This piece gives an outer wing panel its section 26 mm from the joint with the centre wing. Measure y forward from the centre wing's spar line and z up from the belly. The section runs from a round nose at y 69.4 to a closed trailing edge at y −98, and its highest point is z 17.3. Skin 0.5 mm thick wraps the belly, the nose and the top as far back as the spar; a 1 mm deck covers the top behind it.

The spar is 1 mm thick and crosses at y −0.8; its lower edge has a notch up to z 2.6. An elevon servo's lead, with its 5 x 2.9 mm plug, passes at y −25, z 6. Air load is about 0.3 N in the hardest turn. Four are needed per year, and every gram in the wing counts.

The spar takes the bending, so this rib only has to hold skin and deck to shape against 0.3 N. Foam sheet of 1.5 mm does that at little weight and gives a wider glue edge than thin wood. Laser cutting follows the curved outline without a tool.

The outline is the wing section less the covering: 0.5 mm inside the skin, and 1 mm under the deck behind the spar. It stops 4 mm short of the trailing edge, where the space has shrunk to about 0.6 mm and skin and deck close on each other.

A slot 1.2 mm wide, open at the top, lets the spar drop in. It leaves 2 mm of foam underneath, which fits the spar's notch. A 7 mm hole passes the plug, whose diagonal is 5.8 mm. Only 1.3 mm of foam is left above it, but the deck is glued along that edge.

The model, in build123d:

```python
"""Inner panel rib, halved into the spar, with the way for the servo's lead.

It is drawn flat: the brief's y (forward from the centre wing's spar line) runs along x here, and its z (up from the belly) along y.
"""

import math
from typing import NamedTuple
from build123d import *

PANEL_SPAN = 298
SKIN, DECK, NOSE_R, EDGE_H = 0.5, 1, 2.5, 1.52  # foam skins and decks, leading edge, and the closing edge where both are glued together
SPAR_T = 1
FOAM_RIB_T = 1.5
TAIL_RIB_END = 4
PANEL_RIB_X = (26, 96, 200, 107)
NOTCH_H = 2
SLOT_PLAY = 0.2                                 # room for glue in the laser-cut slots
DUCT_Y, DUCT_Z, DUCT_D = -25, 6, 7              # way of the servo leads, and their plugs, through the ribs


def sin(angle):
    return math.sin(math.radians(angle))


def cos(angle):
    return math.cos(math.radians(angle))


def tan(angle):
    return math.tan(math.radians(angle))


def polar(radius, angle):
    return Vector(radius * cos(angle), radius * sin(angle))


def patch(x0, x1, y0, y1, mode=Mode.ADD):
    """A rectangle between limits, in the sketch that is open."""
    Polygon((x0, y0), (x1, y0), (x1, y1), (x0, y1), align=None, mode=mode)


class Foil(NamedTuple):
    """A flat-bottomed section: a straight back, a crown, a straight ramp and a round nose."""
    nose: float
    tail: float
    wedge: float
    ramp: float
    crown: float
    spar: float = 0

    def centres(self):
        nose = Vector(self.nose - NOSE_R, NOSE_R)
        back, ramp = polar(1, 90 + self.wedge), polar(1, 90 - self.ramp)
        a = back.dot(Vector(self.tail, EDGE_H)) - self.crown
        b = ramp.dot(nose) + NOSE_R - self.crown
        cross = back.X * ramp.Y - back.Y * ramp.X
        return Vector(a * ramp.Y - b * back.Y, b * back.X - a * ramp.X) / cross, nose

    def top(self, y, inset=0):
        crown, radius = self.centres()[0], self.crown - inset
        on_arc = min(max(y - crown.X, -radius * sin(self.wedge)), radius * sin(self.ramp))
        beyond = y - crown.X - on_arc
        return crown.Y + math.sqrt(radius ** 2 - on_arc ** 2) + beyond * (tan(self.wedge) if beyond < 0 else -tan(self.ramp))

    def contour(self, start, end, inset):
        """From start on the back, round the nose, to end on the belly."""
        crown, nose = self.centres()
        arc = [crown + polar(self.crown - inset, a) for a in (90 + self.wedge, 90, 90 - self.ramp)]
        tip = [nose + polar(NOSE_R - inset, a) for a in (90 - self.ramp, 0, -90)]
        with BuildLine() as line:
            Line((start, self.top(start, inset)), arc[0])
            ThreePointArc(*arc)
            Line(arc[2], tip[0])
            ThreePointArc(*tip)
            Line(tip[2], (end, inset))
        return line.line

    def skin(self):
        """The sheet that wraps from the spar round the nose and back along the belly."""
        start = self.spar + SPAR_T / 2
        with BuildSketch() as section:
            with BuildLine():
                add(self.contour(start, self.tail, 0))
                add(self.contour(start, self.tail, SKIN))
                Line((start, self.top(start)), (start, self.top(start, SKIN)))
                Line((self.tail, 0), (self.tail, SKIN))
            make_face()
        return section.sketch

    def rib(self, end):
        """The room inside skin and deck, from the nose back to end."""
        with BuildSketch() as section:
            with BuildLine():
                add(self.contour(end, end, SKIN))
                Line((end, self.top(end, SKIN)), (end, SKIN))
            make_face()
            if end < self.spar:
                under = [(y, self.top(y, DECK)) for y in (end - 1, self.spar)]
                Polygon(*under, *((y, z + 2 * DECK) for y, z in reversed(under)), align=None, mode=Mode.SUBTRACT)
        return section.sketch


ROOT = Foil(nose=72, tail=-102, wedge=8, ramp=20, crown=80)
TIP = ROOT._replace(nose=43, tail=-57, spar=-9)


def foil_at(x):
    return Foil(*(a + (b - a) * x / PANEL_SPAN for a, b in zip(ROOT, TIP)))


k = 0

foil, spar = foil_at(PANEL_RIB_X[k] + FOAM_RIB_T / 2), foil_at(PANEL_RIB_X[k]).spar
with BuildPart() as rib:
    with BuildSketch():
        add(foil.rib(foil.tail + TAIL_RIB_END))
        patch(spar - (SPAR_T + SLOT_PLAY) / 2, spar + (SPAR_T + SLOT_PLAY) / 2, SKIN + NOTCH_H, 20, Mode.SUBTRACT)
        if k == 0:
            with Locations((DUCT_Y, DUCT_Z)):
                Circle(DUCT_D / 2, mode=Mode.SUBTRACT)
    extrude(amount=FOAM_RIB_T)

result = rib.part
```
